The brush roller of a robot vacuum cleaner is driven at 1,290 rpm by this gear, with 0.055 N m in normal use and 0.2 N m when it jams. The owner takes the roller out often, with at most 4.6 mm of sideways movement.

Positions along the axis are in mm from the gearbox plate's roller-side face, positive into the gearbox. A 13-tooth pinion of module 0.8, shifted +0.3, runs at 15.6 centre distance and spans 1.9 to 6.6. A 688 bearing, 8 bore, sits from -3.7 to 1.3 and is the only bearing. A rib in the case stands at 6.4. The roller's end face is at -7.3, with a hexagon socket 7.0 across flats and 5.5 deep. Hair and dust reach the roller's side. Yearly need: 50,000.

The roller must come off with a short sideways push, so the gear ends in a plain hexagon that plugs into it. It is 6.7 mm across flats at its root and tapers by 1° a side, which helps it find the socket. It reaches 4.2 mm in, less than the 4.6 mm available.

Teeth, shaft and hexagon are one acetal moulding. The gear has 26 teeth, shifted -0.3, and is 4 mm wide. In a jam the tooth force is 200 / 10.4 = 19 N. The negative shift leaves a tooth 1.17 mm thick at its root and 1.8 mm high. With the whole force at its tip that is 6 x 19 x 1.8 / (4 x 1.17²) = 37 MPa, a little over half of acetal's yield of about 65.

The bearing seat tapers from 7.98 to 8.08 mm to grip the inner ring, and a shoulder stops against it. The gear's face ends at 6.2, so the case's rib is 0.2 mm away and keeps the gear from moving inward. A core hole from the gear's face keeps the shaft's walls even and stops short of the tip, so dust cannot pass through.

The model, in CadQuery:

```python
"""Roller drive gear."""

import math
import cadquery as cq

DRAFT = 0.6  # degrees, on moulded walls
LEAN = math.tan(math.radians(DRAFT))
roller_m = 0.8
roller_out_teeth = 26
drive_hex = 6.8


def polar(r, angle):
    return r * math.cos(math.radians(angle)), r * math.sin(math.radians(angle))


def teeth(plane, module, count):
    """Involute teeth at 20 degrees, shifted -0.3. A gap points to +x."""
    shift, pressure, backlash = -0.3, math.radians(20), 0.08 * module
    pitch = module * count / 2
    base, tip, root = pitch * math.cos(pressure), pitch + module * (1 + shift), pitch - module * (1.25 - shift)
    middle = (max(root, base) + tip) / 2
    step = 360 / count

    def involute(a):
        return math.tan(a) - a

    def half(r):
        return math.degrees(
            (math.pi / 2 + 2 * shift * math.tan(pressure) - backlash / module) / count
            + involute(pressure)
            - involute(math.acos(min(base / r, 1)))
        )

    for k in range(count):
        a = k * step + step / 2
        rise, fall = ([polar(r, a + s * half(r)) for r in (root, middle, tip)] for s in (-1, 1))
        plane = plane.lineTo(*rise[0]) if k else plane.moveTo(*rise[0])
        plane = (
            plane.threePointArc(rise[1], rise[2])
            .lineTo(*fall[2])
            .threePointArc(fall[1], fall[0])
        )
    return plane.close()


def turned(profile):
    """A profile of (r, z) revolved about an upright axis."""
    return cq.Workplane("XZ").polyline(profile).close().revolve(360, (0, 0, 0), (0, 1, 0))


gear = teeth(cq.Workplane("XY", origin=(0, 0, 2.2)), roller_m, roller_out_teeth).extrude(4)
gear = gear.union(
    turned([(0, -6.5), (3.9, -6.5), (3.965, -6.2), (4.04, 1.3), (4.8, 1.3), (4.8, 3), (0, 3)])
)
drive = (
    cq.Workplane("XY", origin=(0, 0, -6.5))
    .workplane(invert=True)
    .polygon(6, 2 * (drive_hex - 0.1) / math.sqrt(3))
    .extrude(5, taper=1)
)
bore = turned([(0, -9.8), (1.7, -9.8), (1.7 + LEAN * 16, 6.2), (0, 6.2)])
gear = gear.union(drive).cut(bore)

result = gear
```
